Two of these hold a 38 kg battery down in a vehicle without springs, where a jolt can lift it with its own weight, so that each carries 190 N; the yearly number is 400. The battery stands between two sheet walls whose facing sides are 360 mm apart; measured from its top, one wall, 2 mm thick, has a slot 32 mm wide from 1.1 to 5.6 mm up, and the other an M6 thread 38.5 mm up. The second strap lies turned half round, so each wall has one slot and one thread. A rubber pad, 240 x 30 x 3 mm, lies between and should be squeezed by 0.4 mm, and a mechanic has to free the battery from above, with one screw to undo at each strap.

One screw has to free each strap, so only one end is screwed. The other is a plain tongue that hooks 8 mm into the slotted wall. The mechanic enters it aslant, swings the strap down and drives one screw.

I fold it from 3 mm S235, 30 mm wide, which leaves 1 mm of play at each side of the slot. As the strap bows, the battery bears on the pad's ends, 60 mm from the walls: 95 N x 60 mm on a section of 45 mm³ gives 127 MPa, safely below yield. At 2 mm the same load would give 285 MPa and bend it for good.

The ear stands 52 mm high. Its hole is a slot, 12.6 x 6.6 mm and upright, so the strap can be pressed onto the rubber before the screw is tightened, whatever the battery's exact height.

The part in build123d (millimetres):

```python
"""Battery strap."""

from functools import cache
from build123d import *

BELLY_Z = 180
HULL_T = 2
PLATE_T = 3
WALL_X = 180
BATTERY = (330, 280, 280)
MAT_T = 3
MAT_SQUEEZE = 0.4
BATTERY_TRAY_T = 1.5
BATTERY_Z = BELLY_Z + HULL_T + BATTERY_TRAY_T + MAT_T
BATTERY_TOP = BATTERY_Z + BATTERY[2]
STRAP_W = 30
STRAP_Z = BATTERY_TOP + MAT_T - MAT_SQUEEZE
STRAP_SCREW_Z = 505
STRAP_TONGUE = 8
CLEAR = {3: 3.2, 4: 4.5, 5: 5.5, 6: 6.6, 8: 9, 10: 11, 12: 13.5}


def folded(line, t, r, plane=Plane.XY):
    """The section of a folded sheet: the metal lies left of the line, t thick, with bends of inside radius r."""
    points = [Vector(*p) for p in line]
    lefts = [Vector(a.Y - b.Y, b.X - a.X).normalized() for a, b in zip(points, points[1:])]
    bends = [(p, p + (a + b) * (t / (1 + a.dot(b))), a.cross(b).Z > 0) for p, a, b in zip(points[1:], lefts, lefts[1:])]
    other = [points[0] + lefts[0] * t, *(q for _, q, _ in bends), points[-1] + lefts[-1] * t]
    with BuildSketch() as section:
        Polygon(*points, *other[::-1], align=None)
        for p, q, turns_left in bends:
            fillet(section.vertices().sort_by_distance(p if turns_left else q)[0], r + t)
            fillet(section.vertices().sort_by_distance(q if turns_left else p)[0], r)
    return plane * section.sketch


@cache
def make_battery_strap():
    """Its plain end goes through a slot in one wall, and its ear is screwed to the other.
    The origin lies midway between the walls, in the strap's underside, 2.6 above the battery's top; the heights among the constants are taken from the ground."""
    ear = STRAP_SCREW_Z - STRAP_Z
    with BuildPart() as strap:
        extrude(folded([(-WALL_X - STRAP_TONGUE, 0), (WALL_X, 0), (WALL_X, ear + 16)], PLATE_T, PLATE_T, Plane.XZ), amount=STRAP_W / 2, both=True)
        with BuildSketch(Plane.YZ):
            with Locations((0, ear)):
                SlotCenterToCenter(6, CLEAR[6], rotation=90)
        extrude(amount=WALL_X, mode=Mode.SUBTRACT)
    return strap.part


result = make_battery_strap()
```
